A server's top cover is opened by a lever, and this sliding catch keeps that lever shut until a finger pushes it 3 mm forward. Take the cover's underside and the front edge of its 28.4 mm wide window as datums; the cover is 1 mm thick and nothing may stand above it.
- The catch runs in a channel 5.2 mm deep below the cover, 27.9 mm wide at its floor.
- The lever's tongue is 12 mm wide, its top 3.4 mm below the cover and its tip 9.7 mm behind the edge.
- Two posts 11.7 mm behind the edge, 12.6 mm either side of centre, stop the catch at rest.
- A 4 mm spring, centred 2.7 mm below the cover, presses rearward from 20.5 mm in front of the edge and is 12.5 mm long at rest.

Somebody may pull the locked lever with 50 N. Yearly need: 100,000.

It is a light sliding part that a finger must find, so I mould it in PC-ABS, coloured green. A 1.5 mm plate, 27.2 mm wide, reaches back to 0.4 mm from the posts and covers the tongue by at least 1.6 mm; the 3 mm travel clears that. The nose is chamfered on top, so the closing lever pushes the catch aside by itself.

Ribs along the sides and front edge, above and below the plate, fill the channel's depth to within 0.15 mm. They keep the catch from tipping, and the front rib gives the spring a flat seat. If the locked lever is pulled with 50 N, the catch bends over the window's edge, 10.5 mm from the tongue. The ribbed section there sees about 36 MPa.

A 2 mm upright wall in the window takes the finger. It stops on the window's edge after 3 mm and stays 0.2 mm below the cover's top.

The model, in CadQuery:

```python
"""Latch catch. x runs across from the window's centre, y to the front and z up.
The window's front edge is at y = 547 and the cover's underside at z = 42.2."""

import cadquery as cq

HEIGHT = 43.2
SHEET = 1.0
LID = HEIGHT - SHEET
LEVER_TIP = 535
WINDOW_FRONT = 547
CATCH_TRAVEL = 3
CATCH_SEAT = (555, 39.5)

nose, (seat, _) = LEVER_TIP + 0.7, CATCH_SEAT

# Plate with a bevelled nose
catch = (
    cq.Workplane("YZ")
    .polyline([(nose, 39), (seat, 39), (seat, 40.5), (nose + 0.9, 40.5), (nose, 39.4)])
    .close()
    .extrude(13.6, both=True)
)

# U-shaped walls below and above the plate
walls = [(-13.6, 541), (-12.1, 541), (-12.1, seat - 1.5), (12.1, seat - 1.5), (12.1, 541), (13.6, 541), (13.6, seat), (-13.6, seat)]
for start, stop in ((39, 37), (40.5, LID - 0.15)):
    catch = catch.union(
        cq.Workplane("XY", origin=(0, 0, start)).polyline(walls).close().extrude(stop - start)
    )

# Catch rib
rib = cq.Workplane("XY", origin=(0, WINDOW_FRONT - CATCH_TRAVEL - 2, 40.5)).box(
    2 * 13.6, 2, HEIGHT - 0.2 - 40.5, centered=(True, False, False)
)
catch = catch.union(rib)

result = catch
```
